- End bracket of a low-profile PCI Express card. It fixes the card to the chassis, earths it and lets out cooling air.
- Datum: outer face, board's back plane, finger edge.
- Standard outline: 79.2 x 18.42 mm, from 17.15 mm in front of the back plane to 1.27 mm behind; sheet 0.81 to 0.86 mm; tongue 10.2 mm wide. The top flange runs 11.43 mm outward, its underside 68.4 mm up, with a 4.42 mm slot centred 5.08 mm out.
- Board: 1.57 mm thick, starting 1.9 mm inside the outer face. Its two 2.7 mm holes are 9.4 mm inside, 9.5 and 63.4 mm up.
- Nothing may stand over 2.67 mm behind the board.
- Two 2.5 mm light pipes end 0.3 mm inside the outer face, 5.77 mm in front of the back plane, 40.2 and 55.2 mm up.
- Shock: 17 N at each board hole, square to the board.
- Indoor air; 20,000 a year.

The outline is standard, so my choices are the board fixing, the vents and the stiffening. I use 0.86 mm DC01 steel from a progressive die, tumbled and zinc plated.

Two lugs, 6.8 mm wide, lie flat behind the board. The sheet alone would hold under two M2.5 threads, so each hole gets a collar that makes the thread 1.76 mm long, inside the 2.67 mm allowed. In a shock each lug bends where it leaves its flange, 5.9 mm from the hole: 17 x 5.9 / 0.84 mm³ = 120 MPa, below the 140 MPa or so at which soft DC01 yields.

Flanges 3.5 mm deep along both edges stiffen the web, with reliefs at their ends so the bends do not tear. Air leaves by 26 hexagons, 3.3 mm across flats. The webs between them are 1.2 mm, more than one sheet thickness, so they punch cleanly. The light pipes get 3.1 mm holes, 0.3 mm clear all round. A dimple under the top flange bears on the chassis.

The part in FreeCAD (millimetres):

```python
"""Bracket."""

import math
import FreeCAD as App
import Part
from FreeCAD import Vector

BOARD_T = 1.57
KEY_X = 57.15
MOUNT_X = 7.5
MOUNT_YS = (9.5, 63.4)
MOUNT_THREAD = 2.5
SHEET_T, BEND_R = 0.86, 0.5
BRACKET_X, BRACKET_W, BRACKET_H = KEY_X - 59.05, 18.42, 79.2
FRONT_EDGE, TOP_Y, NECK_EDGE = -17.15, 68.4, -2.3
REAR_EDGE, TIP_Y = FRONT_EDGE + BRACKET_W, TOP_Y - BRACKET_H
TONGUE_W, TONGUE_Y, TONGUE_R, SHOULDER_Y = 10.2, -3.5, 1.9, 0.6
KICK_L, KICK_ANGLE = 5, 5
TOP_L, TOP_R, SLOT_Z, SLOT_W, SLOT_DEPTH = 11.43, 1, 5.08, 4.42, 5.4
DIMPLE_X, DIMPLE_Z, DIMPLE_D, DIMPLE_H = -5.6, 8.3, 1.8, 0.7
FLANGE_L, RELIEF_W, RELIEF_DEPTH = 3.5, 1.8, 0.6
LUG_W, LUG_L, LUG_R, COLLAR_H = 6.8, 12.57, 1.3, 0.9
FLANGE_Y0, REAR_Y1, FRONT_Y1 = MOUNT_YS[0] - LUG_W / 2, MOUNT_YS[1] + LUG_W / 2, 63
REAR_ROOT, FRONT_ROOT, TOP_ROOT = -BEND_R, FRONT_EDGE + SHEET_T + BEND_R, TOP_Y - BEND_R
VENT_AF, VENT_X, VENT_Y, VENT_DX, VENT_DY = 3.3, -4, 1.7, 2.3, 3.92  # one thickness clear of the front bend
VENT_ROWS = ["02", "13", "02", "13", "024", "13", "024", "", "", "3", "4", "3", "4", "3", "4", "13", "02"]  # columns in each row
VENTS = [(VENT_X - int(c) * VENT_DX, VENT_Y + r * VENT_DY) for r, row in enumerate(VENT_ROWS) for c in row]
LAMP_YS, LAMP_Z, LAMP_HOLE = (55.2, 40.2), 4.2, 3.1


def prism(points, height):
    """A polygon in the XY plane, extruded up."""
    return Part.Face(Part.makePolygon(points + points[:1])).extrude(Vector(0, 0, height))


def rounded(corners, thickness):
    """A plate from corners (x, y, radius)."""
    plate = prism([Vector(x, y, 0) for x, y, _ in corners], thickness)
    for x, y, radius in corners:
        if radius:
            corner = Vector(x, y, thickness / 2)
            edge = min(plate.Edges, key=lambda e: e.CenterOfMass.distanceToPoint(corner))
            plate = plate.makeFillet(radius, [edge])
    return plate


def web_edges():
    """The bracket's rear and front edge, from the tongue to the flanges' roots."""
    middle = (FRONT_EDGE + REAR_EDGE) / 2
    edges = []
    for way, edge, root in ((1, REAR_EDGE, REAR_ROOT), (-1, FRONT_EDGE, FRONT_ROOT)):
        tongue, relief = middle + way * TONGUE_W / 2, root - way * RELIEF_DEPTH
        edges.append([(tongue, TONGUE_Y, 1), (edge, SHOULDER_Y, 1.5), (edge, FLANGE_Y0 - RELIEF_W, 1),
                      (relief, FLANGE_Y0 - RELIEF_W, 0.8), (relief, FLANGE_Y0, 0.55)])
    return edges


def fold(origin, x, y, angle, leg, width):
    """A bend and its leg, which leave the origin along x and turn toward y."""

    def on_bend(radius, degrees, beyond=0):
        a = math.radians(degrees)
        return (origin + x * (radius * math.sin(a) + beyond * math.cos(a))
                + y * (BEND_R + SHEET_T / 2 - radius * math.cos(a) + beyond * math.sin(a)))

    outer = BEND_R + SHEET_T
    outline = Part.Wire([
        Part.Arc(on_bend(outer, 0), on_bend(outer, angle / 2), on_bend(outer, angle)).toShape(),
        Part.makeLine(on_bend(outer, angle), on_bend(outer, angle, leg)),
        Part.makeLine(on_bend(outer, angle, leg), on_bend(BEND_R, angle, leg)),
        Part.makeLine(on_bend(BEND_R, angle, leg), on_bend(BEND_R, angle)),
        Part.Arc(on_bend(BEND_R, angle), on_bend(BEND_R, angle / 2), on_bend(BEND_R, 0)).toShape(),
        Part.makeLine(on_bend(BEND_R, 0), on_bend(outer, 0)),
    ])
    return Part.Face(outline).extrude(x.cross(y) * width)


t, bend = SHEET_T, SHEET_T + BEND_R
rear, fore = web_edges()
kick_y, relief = TIP_Y + KICK_L, FRONT_ROOT + RELIEF_DEPTH
bracket = rounded([(fore[0][0], kick_y, 0), (rear[0][0], kick_y, 0), *rear, (REAR_ROOT, FLANGE_Y0, 0), (REAR_ROOT, REAR_Y1, 0),
                   (NECK_EDGE, REAR_Y1, 0.5), (NECK_EDGE, TOP_ROOT, 0), (FRONT_EDGE, TOP_ROOT, 0), (FRONT_EDGE, FRONT_Y1 + RELIEF_W, 1),
                   (relief, FRONT_Y1 + RELIEF_W, 0.8), (relief, FRONT_Y1, 0.55), (FRONT_ROOT, FRONT_Y1, 0), (FRONT_ROOT, FLANGE_Y0, 0), *fore[::-1]], t)

# Hexagonal vents with a corner on +y
vent_r = VENT_AF / math.sqrt(3)
hexagon = [Vector(vent_r * math.cos(math.radians(a)), vent_r * math.sin(math.radians(a)), 0) for a in range(30, 390, 60)]
vent = prism(hexagon, t)
vents = [vent.translated(Vector(x, y, 0)) for x, y in VENTS]
lamps = [Part.makeCylinder(LAMP_HOLE / 2, t, Vector(-BOARD_T - LAMP_Z, y, 0)) for y in LAMP_YS]
bracket = bracket.cut(vents + lamps)

up, down = Vector(0, 0, 1), Vector(0, 0, -1)
bracket = bracket.fuse([
    fold(Vector(REAR_ROOT, REAR_Y1, t / 2), Vector(1, 0, 0), up, 90, FLANGE_L - bend, REAR_Y1 - FLANGE_Y0),
    fold(Vector(FRONT_ROOT, FLANGE_Y0, t / 2), Vector(-1, 0, 0), up, 90, FLANGE_L - bend, FRONT_Y1 - FLANGE_Y0),
    fold(Vector(NECK_EDGE, TOP_ROOT, t / 2), Vector(0, 1, 0), down, 90, TOP_L - BEND_R, NECK_EDGE - FRONT_EDGE),
    fold(Vector(fore[0][0], kick_y, t / 2), Vector(0, -1, 0), down, KICK_ANGLE, KICK_L - 0.1, TONGUE_W),
]).removeSplitter()
bracket = bracket.makeFillet(TONGUE_R, [e for e in bracket.Edges if abs(e.Length - t) < 0.01 and e.CenterOfMass.y < TIP_Y + 0.3])
bracket = bracket.makeFillet(TOP_R, [e for e in bracket.Edges if abs(e.Length - t) < 0.01 and e.CenterOfMass.z < -TOP_L + 0.01])
bracket = bracket.makeFillet(TOP_R, [e for e in bracket.Edges if abs(e.Length - t) < 0.01
                                     and e.CenterOfMass.z > FLANGE_L - 0.01 and e.CenterOfMass.x < FRONT_EDGE + t])

# Lugs behind the board, with tapped collars
lugs, collars, threads = [], [], []
for y in MOUNT_YS:
    lug = Part.makeBox(t, LUG_W, LUG_L - FLANGE_L, Vector(0, y - LUG_W / 2, FLANGE_L))
    lugs.append(lug.makeFillet(LUG_R, [e for e in lug.Edges if abs(e.Length - t) < 0.01 and e.CenterOfMass.z > LUG_L - 0.01]))
    mount = Vector(0, y, MOUNT_X - BRACKET_X)
    collars.append(Part.makeCylinder((MOUNT_THREAD + t) / 2, t + COLLAR_H, mount, Vector(1, 0, 0)))
    threads.append(Part.makeCylinder(MOUNT_THREAD / 2, t + COLLAR_H, mount, Vector(1, 0, 0)))
bracket = bracket.fuse(lugs).fuse(collars).cut(threads)

# Slot for the chassis screw, and the dimple that bears on the chassis
slot_r, slot_end = SLOT_W / 2, FRONT_EDGE + SLOT_DEPTH
low_open, low = Vector(FRONT_EDGE, TOP_Y, -SLOT_Z - slot_r), Vector(slot_end - slot_r, TOP_Y, -SLOT_Z - slot_r)
high_open, high = Vector(FRONT_EDGE, TOP_Y, -SLOT_Z + slot_r), Vector(slot_end - slot_r, TOP_Y, -SLOT_Z + slot_r)
slot = Part.Face(Part.Wire([
    Part.makeLine(low_open, low),
    Part.Arc(low, Vector(slot_end, TOP_Y, -SLOT_Z), high).toShape(),
    Part.makeLine(high, high_open),
    Part.makeLine(high_open, low_open),
])).extrude(Vector(0, t, 0))
dimple = Part.makeCone(DIMPLE_D / 2 + DIMPLE_H, DIMPLE_D / 2, DIMPLE_H,
                       Vector(DIMPLE_X, TOP_Y, -DIMPLE_Z), Vector(0, -1, 0))
bracket = bracket.cut(slot).fuse(dimple).cut(dimple.translated(Vector(0, t, 0)))

result = bracket.removeSplitter()
Part.show(result)
```
